Job: carry the closing spring's drawbar between the two finger roots of a prosthetic hand.

Measure from the outer face of the first root. That root reaches from 0 to 4.2 mm, the drawbar from 4.3 to 12.3 mm, and the second root from 16.7 to 21.3 mm. All three are glass-filled nylon. The roots' eyes are about 8.2 mm across in the first and 9 mm in the second, and each should keep 2 mm of nylon round the hole. The pin can only be put in from the second root's side, and nothing may stand out past either outer face.

The drawbar pulls with up to 362 N and turns by 26° on the pin at every opening, a million times. It must not wander toward the second root. Glass fibres wear soft steel, and sweat gets in. Quantity: 1,000 a year.

Glass-filled nylon turning on the pin calls for a hard, smooth surface, and sweat for stainless. So the pin is 420, hardened, and ground where the drawbar runs.

The drawbar sits nearer the first root. With 362 N at 4.1 mm from one root and 8.4 mm from the other, the bending moment is 362 × 4.1 × 8.4/12.5 = 1,000 N mm, or 160 MPa in a 4 mm pin. That is low for hardened steel.

From 12.5 mm on the pin is 5 mm thick. The step does two jobs. Its shoulder stands 0.2 mm off the drawbar and keeps it in line. And the thin end slips through the second root's larger hole, so only the last stretch of its way in needs pressing.

The thick end is knurled to hold in the nylon. The length of 21.3 mm ends flush with both faces, and a 0.3 mm chamfer leads the thin end into the first root. The step's edge has to enter the second root's hole, and a sharp one would shave the nylon that should grip the thick end. So it has a 0.2 mm chamfer, which leaves a shoulder 0.3 mm wide for the drawbar.

CAD program (CadQuery, mm):

```python
"""Spring pin. Hardened, and ground where the drawbar turns on it; its shoulder keeps the drawbar in line, and its thick end is knurled over the last 3.5 mm, which are drawn smooth."""

import cadquery as cq

LEAD_IN = 0.3
STEP_LEAD_IN = 0.2  # leads the thick end into the second root, and leaves the drawbar a shoulder 0.3 mm wide
PARTING = 1.5  # where the hand's frame is split; this and the places below are measured across the hand, and INDEX_Y[0] is the first root's outer face
PIVOT_D = 5
PIN_D = 4
PIN_L = 12
SLIP = 0.2
FORK_Y = (PARTING - PIN_L / 2, PARTING + PIN_L / 2)
INDEX_Y, MIDDLE_Y = (-21.7, -17.5), (FORK_Y[0], -0.4)
SPRING_Y = -13.4
DRAWBAR_W = 8
SPRING_PIN_STEP = SPRING_Y + DRAWBAR_W / 2 + SLIP

thick_end = (
    cq.Workplane("XY", origin=(0, 0, SPRING_PIN_STEP - INDEX_Y[0]))
    .circle(PIVOT_D / 2)
    .extrude(MIDDLE_Y[1] - SPRING_PIN_STEP)
    .faces("<Z").edges().chamfer(STEP_LEAD_IN)
    .faces(">Z").edges().chamfer(LEAD_IN)
)

pin = (
    cq.Workplane("XY")
    .circle(PIN_D / 2)
    .extrude(SPRING_PIN_STEP - INDEX_Y[0])
    .faces("<Z").edges().chamfer(LEAD_IN)
    .union(thick_end)
)

result = pin
```
